A line reactor of about 17 kg hangs on an upright mounting plate by two of these parts, one under each yoke, 600 a year. The yoke is 190 long, 38 wide and 64 thick, and is clamped by two M6 x 80 screws that pass a 5 mm bar and the yoke at 76 mm either side of its middle and must find their thread in this part; the plate has M5 threads 75 mm either side of the middle and 39 outward from it, away from the coils. The coils bulge 9.5 mm beyond the yoke towards the plate and need at least 12 mm of air behind them.

The yoke must stand at least 9.5 + 12 = 21.5 mm off the plate. I set it at 24, so 14.5 mm of air is left behind the coils.

The foot is a Z in 3 mm galvanised steel, laser cut, folded and tapped, and as long as the yoke. The upper land carries the yoke and starts 2 mm inside its coil-side edge, so it never touches a coil. It is tapped M6, so no nut has to be held behind the yoke. The screws stand 8 mm out below the land and stay 13 mm off the plate. The lower flange runs outward past the yoke, where its two 6.2 holes can be reached with a screwdriver.

Each foot takes half the weight, 83 N, across its 21 mm high wall: 83 x 21 / (190 x 3² / 6) = 6 MPa.

The model, in build123d:

```python
"""Reactor foot. Carries a yoke, so that air passes behind the coils."""

import math
from build123d import *

SHEET = 1.5
BEND_R = {1: 1, SHEET: 2, 2: 2, 3: 3, 4: 4, 5: 5}  # inside radius for each thickness
CLEAR = 6.2
PLATE_T = 3
INFEED = {"Main breaker": ((0, 1630), [(x, y) for x in (-12.5, 12.5) for y in (-72, 72)]), "Line contactor": ((25, 1415), [(-20, -67), (20, 67)]),
          "Line filter": ((0, 1080), [(x, y) for x in (-40, 40) for y in (-190, 190)]), "Line reactor": ((0, 700), [(x, y) for x in (-75, 75) for y in (-116, 116)]),
          "Precharge fuse": ((-88, 1630), [(0, -50), (0, 50)])}
LEG = 38
AIR_GAP = 2
CORE_Z = 24
LEG_XS, YOKE_Y = (-2 * LEG, 0, 2 * LEG), 2 * LEG + AIR_GAP / 2
CORE_BOLTS = [(x, 0) for x in LEG_XS[::2]]
CUT = Mode.SUBTRACT
PLANES = {"X": Plane.YZ, "Y": Plane.XZ, "Z": Plane.XY}
X, Y, Z = Vector(1, 0, 0), Vector(0, 1, 0), Vector(0, 0, 1)
AXES = {"X": X, "Y": Y, "Z": Z}


def rounds(points, d):
    with BuildSketch() as sketch:
        with Locations(*points):
            Circle(d / 2)
    return sketch.sketch


def folded(points, t):
    """Section of sheet t thick that lies left of the line through the points."""
    spots = [Vector(*p) for p in points]
    ways = [(b - a).normalized() for a, b in zip(spots, spots[1:])]
    with BuildSketch() as sketch:
        with BuildLine():
            for side in (0, t):
                last = spots[0] + Z.cross(ways[0]) * side
                for corner, a, b in zip(spots[1:], ways, ways[1:]):
                    hand = math.copysign(1, a.cross(b).Z)
                    radius = BEND_R[t] + (t if hand > 0 else 0)
                    centre = corner - a * radius * math.tan(math.radians(a.get_angle(b)) / 2) + Z.cross(a) * hand * radius
                    arc = [centre - Z.cross(way) * hand * (radius - hand * side) for way in (a, (a + b).normalized(), b)]
                    Line(last, arc[0])
                    ThreePointArc(*arc)
                    last = arc[2]
                Line(last, spots[-1] + Z.cross(ways[-1]) * side)
            for end in (0, -1):
                Line(spots[end], spots[end] + Z.cross(ways[end]) * t)
        make_face()
    return sketch.sketch


def prism(axis, sketch, start, end, mode=Mode.ADD):
    """Extrudes a sketch along an axis. It lies on the other two: X: y, z; Y: x, z; Z: x, y."""
    return extrude((Pos(AXES[axis] * start) * PLANES[axis].location * sketch).faces(), end - start, AXES[axis], mode=mode)


def holes(axis, points, d, start, end):
    prism(axis, rounds(points, d), start, end, CUT)


REACTOR_ANCHORS = [(x, y - YOKE_Y) for x, y in INFEED["Line reactor"][1] if y > 0]

land = CORE_Z - PLATE_T
with BuildPart() as part:
    prism("X", folded([(2 - LEG / 2, land), (LEG / 2, land), (LEG / 2, 0), (REACTOR_ANCHORS[0][1] + 11, 0)], PLATE_T), -2.5 * LEG, 2.5 * LEG)
    holes("Z", CORE_BOLTS, 6, land, CORE_Z)
    holes("Z", REACTOR_ANCHORS, CLEAR, 0, PLATE_T)

result = part.part
```
